- Joins three stacked beams of a construction toy: one on its short side, two on its long side. Some also serve as pivots.
- Datum: the plane between the first beam and the other two.
- Beams: 7.8 mm thick at 8 mm pitch, holes 4.9 mm. Both ends of every hole have a counterbore 6.2 mm wide and 0.8 mm deep, which leaves a gripping length that ends 7.1 mm from the nearer grid plane.
- The pin must not slide through, and the middle beam must stay on while the child fetches the outer one.
- A child pushes it in and pulls it out by hand: under 30 N.
- Worst load: 75 N in shear, when a claw jaw is forced.
- Used dry, indoors, many times over.
- 2,120,000 a year, 53 per robot: 50 yellow and 3 grey.

A pin that snaps in by hand hundreds of times needs a springy, slippery plastic, so it is acetal. At 2.1 million a year it is injection moulded, lying in the parting, with a slide that cores its bore.

It is a tube, 4.8 mm outside and 3.1 mm inside, 23.8 mm long. A 5.9 mm collar sits in the counterbores at the datum and stops it. At each end a barb of 5.4 mm opens into the last counterbore. Its ramps of 40 to 45° work both ways, for an estimated 20 N in or out, still to be tested.

The middle beam is held by a bead of 5.2 mm, placed 8 mm from the datum, where the counterbores of the middle beam and the outer one on the long side meet. Its 15° ramps let the next beam pass easily. The bead has its own slit, set square to the slit of the long end, so each springs by itself.

With a slit, about 8.5 mm² of section remains: 75 N gives 9 MPa of shear.

The part in FreeCAD (millimetres):

```python
"""Long pin."""

import math
import FreeCAD as App
import Part
from FreeCAD import Vector

GRID = 8
GRIP = 7.0  # wall behind which a barb catches
PIN_D, PIN_BORE, PIN_SLIT, PIN_SLIT_LONG = 4.8, 3.1, 1.2, 6
COLLAR_D, COLLAR = 5.9, 1.4
BARB_D, BARB_AT, BARB_RAMP, PIN_END = 5.4, 7.1, 40, 7.9  # a pin goes in and comes out at about 20 N
BEAD_D, BEAD_RAMP, BEAD_SLIT = 5.2, 15, (1.8, 12.6)  # a long pin's bead holds the middle beam until the outer one is on
X, Y, Z = Vector(1, 0, 0), Vector(0, 1, 0), Vector(0, 0, 1)
ALONG_X = App.Rotation(Vector(1, 1, 1), 120)  # (y, z)


def bar(a, b, start, end, wide=PIN_SLIT):
    """Round-ended bar along x, its ends centred on a and b, from start to end in z."""
    a, b = min(a, b), max(a, b)
    h = wide / 2
    outline = Part.Wire([
        Part.LineSegment(Vector(a, -h, start), Vector(b, -h, start)).toShape(),
        Part.Arc(Vector(b, -h, start), Vector(b + h, 0, start), Vector(b, h, start)).toShape(),
        Part.LineSegment(Vector(b, h, start), Vector(a, h, start)).toShape(),
        Part.Arc(Vector(a, h, start), Vector(a - h, 0, start), Vector(a, -h, start)).toShape(),
    ])
    return Part.Face(outline).extrude(Z * (end - start))


def tip_slit(last, way):
    return bar(last + way * (PIN_END - PIN_SLIT_LONG), last + way * (PIN_END + 1), -PIN_D, PIN_D)


def long_tip_slit():
    """Lies square to the bead's slit, so that each has room to spring."""
    return tip_slit(GRID, 1).rotated(Vector(), X, 90)


def relief(d, start, end, turn=0):
    """Trims a barb or bead to two crescents, which close to the pin's own size with its slit."""
    half = (d - PIN_D) / 2
    outside = Part.makeCylinder(PIN_D, end - start).cut(bar(-half, half, 0, end - start, wide=PIN_D))
    outside.Placement = App.Placement(Vector(start, 0, 0), ALONG_X * App.Rotation(Z, turn))
    return outside


def turned(points, side):
    """Revolves a profile of (x, radius) about x, starting from the given side."""
    corners = [X * x + side * radius for x, radius in points]
    return Part.Face(Part.makePolygon(corners + corners[:1])).revolve(Vector(), X, 360)


reach = 2

last, r = (reach - 1) * GRID, PIN_D / 2
barb_top, bead_top = BARB_D / 2 + 0.03, BEAD_D / 2 + 0.02
barb_run, bead_run = (barb_top - r) / math.tan(math.radians(BARB_RAMP)), (bead_top - r) / math.tan(math.radians(BEAD_RAMP))
barb = lambda x, way: [(x + way * BARB_AT, r), (x + way * (BARB_AT + barb_run), barb_top), (x + way * PIN_END, r - 0.06), (x + way * PIN_END, 0)]
collar = [(-COLLAR / 2, r), (-COLLAR / 2, COLLAR_D / 2), (COLLAR / 2, COLLAR_D / 2), (COLLAR / 2, r)]
bead = [(last - bead_run, r), (last, bead_top), (last + bead_run, r)]

# the body and the far barb each start on the side where their slit opens, which keeps the cones free of seams
body = turned(barb(0, -1)[::-1] + collar + bead + [(last + BARB_AT, r), (last + BARB_AT, 0)], Z)
far_barb = turned([(last + BARB_AT, 0)] + barb(last, 1), Y)
piece = body.fuse(far_barb)
piece = piece.cut(Part.makeCylinder(PIN_BORE / 2, last + 2 * PIN_END + 2, Vector(-PIN_END - 1, 0, 0), X))

for slit in (tip_slit(0, -1), bar(*BEAD_SLIT, -PIN_D, PIN_D), long_tip_slit()):
    piece = piece.cut(slit)
piece = piece.cut(relief(BEAD_D, last - 1, last + 1))
piece = piece.cut(relief(BARB_D, -GRID, -GRIP))
piece = piece.cut(relief(BARB_D, last + GRIP, last + GRID, 90))

result = piece
Part.show(result)
```
